Wanted: a bit for cross-recess No. 2 screws (ISO 8764 point), for a push screwdriver with its own kind of chuck. Distances run from the bit's rear end.

- Socket: 7.1 mm bore, 26 mm deep.
- Over the last 4 mm a driving tongue fills one side of the socket, down to 1.6 mm from the axis.
- A 2 mm crossbar holds the bit at 17. When down, its underside lies 2.6 mm from the axis. The bit itself must lift it on the way in, whichever way it is turned.
- The bit should stand out of the chuck by about 50 mm, to reach past hinges and beads.
- Torque up to 5 N m by the wrist; push up to 200 N.
- Tool-bag damp. 10,000 a year.

The shank follows the chuck: 7 mm round, with a flat 4.5 mm long, 1.5 mm off the axis, for the tongue. A groove of 4 mm radius, 5.2 mm at its bottom, takes the crossbar.

Two 30 degree ramps lift the bar. One is on the end. The other is on the flat's shoulder and starts 2.3 mm from the axis, below the bar's underside, so the bar doesn't catch on the shoulder.

At 78 mm long the bit stands out 52 mm. The full 7 mm runs up to the point, a cone of 53 degrees with a 2.29 mm tip. Four flutes leave a 1.54 mm core at the tip, rise at 5.75 degrees and run out on a 16 mm cutter radius. Their flanks stand at 90 degrees where the standard has 92, so the fit needs gauging. I estimate that the tip twists at about 9 N m.

It is turned from 42CrMo4. The flat is milled first and the flutes are indexed from it; then it is hardened, ground and nickelled.

The part in CadQuery (millimetres):

```python
"""Cross bit 2. x = 0 is the tip of the point; the rear end, from which the brief measures, is at x = 78."""

from math import radians, sqrt, tan
import cadquery as cq

SHANK_D, SHANK_GROOVE_D, SHANK_GROOVE_R, SHANK_GROOVE_AT = 7, 5.2, 4, 17
FLAT_L, FLAT_AT = 4.5, 1.5
ENTRY_ANGLE, END_ENTRY, SHOULDER_ENTRY = 30, 0.8, 1.2  # ramps on the end and on the flat's shoulder lift the crossbar; their depths
CROSS_L = 78
POINT_ANGLE, ROOT_ANGLE, FLUTE_R = 26.5, 140, 16  # ISO 8764 point PH2; its flanks stand at 90 degrees for 92
CROSS_2 = dict(blade_d=7, tip_d=2.29, core_d=1.54, root_w=1.1, slope=5.75, straight=4.4)


def entry_length(depth):
    return depth / tan(radians(ENTRY_ANGLE))


def shank_flat(length):
    """What the end flat and its ramp take away."""
    shoulder, ramp = length - FLAT_L, SHANK_D / 2 - SHOULDER_ENTRY
    return (
        cq.Workplane("XY")
        .polyline([
            (length, -FLAT_AT),
            (shoulder, -FLAT_AT),
            (shoulder, -ramp),
            (shoulder - entry_length(SHANK_D - ramp), -SHANK_D),
            (length, -SHANK_D),
        ])
        .close()
        .extrude(SHANK_D, both=True)
    )


def make_cross_bit(blade_d, tip_d, core_d, root_w, slope, straight):
    cone = (blade_d - tip_d) / 2 / tan(radians(POINT_ANGLE))
    groove_x = CROSS_L - SHANK_GROOVE_AT
    groove_half = sqrt(SHANK_GROOVE_R**2 - (SHANK_GROOVE_D / 2 + SHANK_GROOVE_R - SHANK_D / 2) ** 2)
    bit = (
        cq.Workplane("XY")
        .moveTo(0, 0)
        .lineTo(0, tip_d / 2)
        .lineTo(cone, blade_d / 2)
        .lineTo(groove_x - groove_half, SHANK_D / 2)
        .threePointArc((groove_x, SHANK_GROOVE_D / 2), (groove_x + groove_half, SHANK_D / 2))
        .lineTo(CROSS_L - entry_length(END_ENTRY), SHANK_D / 2)
        .lineTo(CROSS_L, SHANK_D / 2 - END_ENTRY)
        .lineTo(CROSS_L, 0)
        .close()
        .revolve(360, (0, 0, 0), (1, 0, 0))
        .cut(shank_flat(CROSS_L))
    )

    # A flute has a blunt root and square flanks; it rises at the slope and runs out on the cutter's radius
    heel = root_w / 2 / tan(radians(ROOT_ANGLE / 2))
    flank = [(root_w / 2, heel), (root_w / 2 + blade_d / 2, heel + blade_d / 2)]
    section = [(0, 0), *flank, *[(-y, z) for y, z in reversed(flank)]]
    flute = (
        cq.Workplane("YZ", origin=(straight, 0, 0))
        .polyline(section)
        .close()
        .extrude(-2 * straight)
        .polyline(section)
        .close()
        .revolve(45, (0, FLUTE_R, 0), (-1, FLUTE_R, 0))
        .rotate((0, 0, 0), (0, 1, 0), -slope)
        .translate((0, 0, core_d / 2))
    )
    for turn in (0, 90, 180, 270):
        bit = bit.cut(flute.rotate((0, 0, 0), (1, 0, 0), turn))
    return bit


result = make_cross_bit(**CROSS_2)
```
